- Carries the two hinge brackets of a forklift's hood, which has the driver's seat on it, and fixes them to the frame.
- Datum: the front face of a 20 mm steel wall, its top edge, and the truck's centre line.
- The brackets are upright steel plates, 15 mm thick, with their middles 183.5 mm to the left and right. The hinge line is 140 mm in front of the wall and 22 mm below its top edge.
- Load at the hinge line: 1.8 kN up or down, from the hood's weight and its gas spring.
- The hood has to be lined up with the covers when it is fitted.
- Electrical gear on the same wall begins 115 mm below the top edge.
- The wall has a cable opening from 75 to 255 mm left of the centre line. Its rubber trim begins 89 mm below the top edge.
- 60 a year are needed.

Both brackets belong to one hinge line, so I join them on a single plate. They can then be welded in line on the bench, and the set goes onto the truck in one piece.

The plate is laser-cut from 10 mm S355, 470 mm wide and 80 mm high. Its top is level with the wall's, which leaves 9 mm to the trim of the cable opening and 35 mm to the gear.

Four M10 screws hold it in one row at half height, 120 and 215 mm from the centre line, so each bracket has a screw on either side. The hinge load tips the plate with 1.8 × 0.14 = 252 N m about its edge, 40 mm from the row. That is 6.3 kN, or 1.6 kN a screw.

The holes are 12 mm, so the whole hinge can be moved 1 mm any way to line up the hood before the screws are tightened.

The model, in CadQuery:

```python
"""Hinge plate, drawn in its place on the truck: x runs to the rear from the drive axle, y to the right from the centre line, z up from the floor.
The wall's front face is at x = 1570 and its top edge at z = 1100."""

import cadquery as cq

BACK_X = (1570, 1590)
BACK_TOP = 1100
HINGE_PLATE_T = 10

HINGE_HOLES = [(y, 1060) for y in (-215, -120, 120, 215)]

result = (
    cq.Workplane("YZ", origin=(BACK_X[0] - HINGE_PLATE_T, 0, 0))
    .center(0, (1020 + BACK_TOP) / 2)
    .rect(470, BACK_TOP - 1020)
    .extrude(HINGE_PLATE_T)
    .edges("|X")
    .fillet(8)
    .cut(
        cq.Workplane("YZ", origin=(BACK_X[0] - HINGE_PLATE_T, 0, 0))
        .pushPoints(HINGE_HOLES)
        .circle(12 / 2)
        .extrude(HINGE_PLATE_T)
    )
)
```
